The flat roof of a cabinet that hides an ice maker and a coffee machine inside a drinks kiosk.

- Datum: front left corner of the coffee bay; x to the right, y to the back.
- The cabinet's 2 mm steel walls are to be welded to it. Their outer faces run from (-165, 360) to (-165, 30), (0, 30), (0, 0), (526, 0) and (526, 360) mm. The bends between them have 4 mm outer radii. The back is open.
- Two bean hoppers stand 30 mm below the wall tops, within x 188 to 392 and y 122 to 298 mm. Staff fill them from above.
- A loose lid, 266 x 220 mm outside with a 33 mm rim, covers the filling place, centred at (273, 210) mm.
- Load: the lid and a leaning hand. Splashes and coffee dust.
- 200 a year.

This is a flat plate that follows the walls, so I laser-cut it from the same 2 mm DC01, fold up its back edge and weld it along their top edges. The walls hold it on three sides, but the back edge is free over 691 mm, and without a fold it is too weak for a leaning hand. Behind the filling opening only a strip of 55 x 2 mm is left: for the strip alone, 200 N in the middle of its 236 mm, reckoned as a beam hinged at both ends, gives about 320 MPa and 7 mm of sag, and DC01 yields at 280 MPa or less. So the plate has a 25 mm high fold along the whole back edge, turned up so that the open back stays clear for the machines; strip and fold together carry the same hand across the full 691 mm at about 100 MPa and 1 mm. The plate's outer corners have 4 mm radii to match the wall bends, so the weld follows an even edge; at the inner corner of the step the plate stands less than 1 mm proud.

The filling opening is 236 x 190 mm with 10 mm corners, centred under the lid. That leaves the lid 15 mm of overlap all round, so it can shift without falling in. The opening spans x 155 to 391 mm, which uncovers the hoppers except for 1 mm at the right edge; beans still pour in freely from 30 mm above. Powder coat after welding covers the cut edges.

The part in CadQuery (millimetres):

```python
"""Brew top."""

import cadquery as cq

SHEET = 2
BREW_PLAN = [(-165, 360), (-165, 30), (0, 30), (0, 0), (526, 0), (526, 360)]
HOPPER_LID, HOPPER_AT = (266, 220, 33), (273, 210)
FOLD_H = 25  # from the plate's underside

(left, back), (right, _) = BREW_PLAN[0], BREW_PLAN[-1]
flat = back - 3 * SHEET  # the plate is drawn flat up to here, and the fold from here on
bend = 2 * SHEET

plate = (
    cq.Workplane("XY")
    .polyline([(left, flat), *BREW_PLAN[1:-1], (right, flat)])
    .close()
    .extrude(SHEET)
    .edges("|Z")
    .edges("not >Y")
    .fillet(2 * SHEET)
)

# it stiffens the free back edge against a leaning hand
fold = (
    cq.Workplane("YZ", origin=(left, 0, 0))
    .moveTo(flat, 0)
    .lineTo(back - bend, 0)
    .tangentArcPoint((back, bend), relative=False)
    .lineTo(back, FOLD_H)
    .lineTo(back - SHEET, FOLD_H)
    .lineTo(back - SHEET, bend)
    .tangentArcPoint((back - bend, SHEET), relative=False)
    .lineTo(flat, SHEET)
    .close()
    .extrude(right - left)
)

opening = (
    cq.Workplane("XY")
    .center(*HOPPER_AT)
    .rect(HOPPER_LID[0] - 30, HOPPER_LID[1] - 30)
    .extrude(SHEET)
    .edges("|Z")
    .fillet(10)
)

result = plate.union(fold).cut(opening)
```
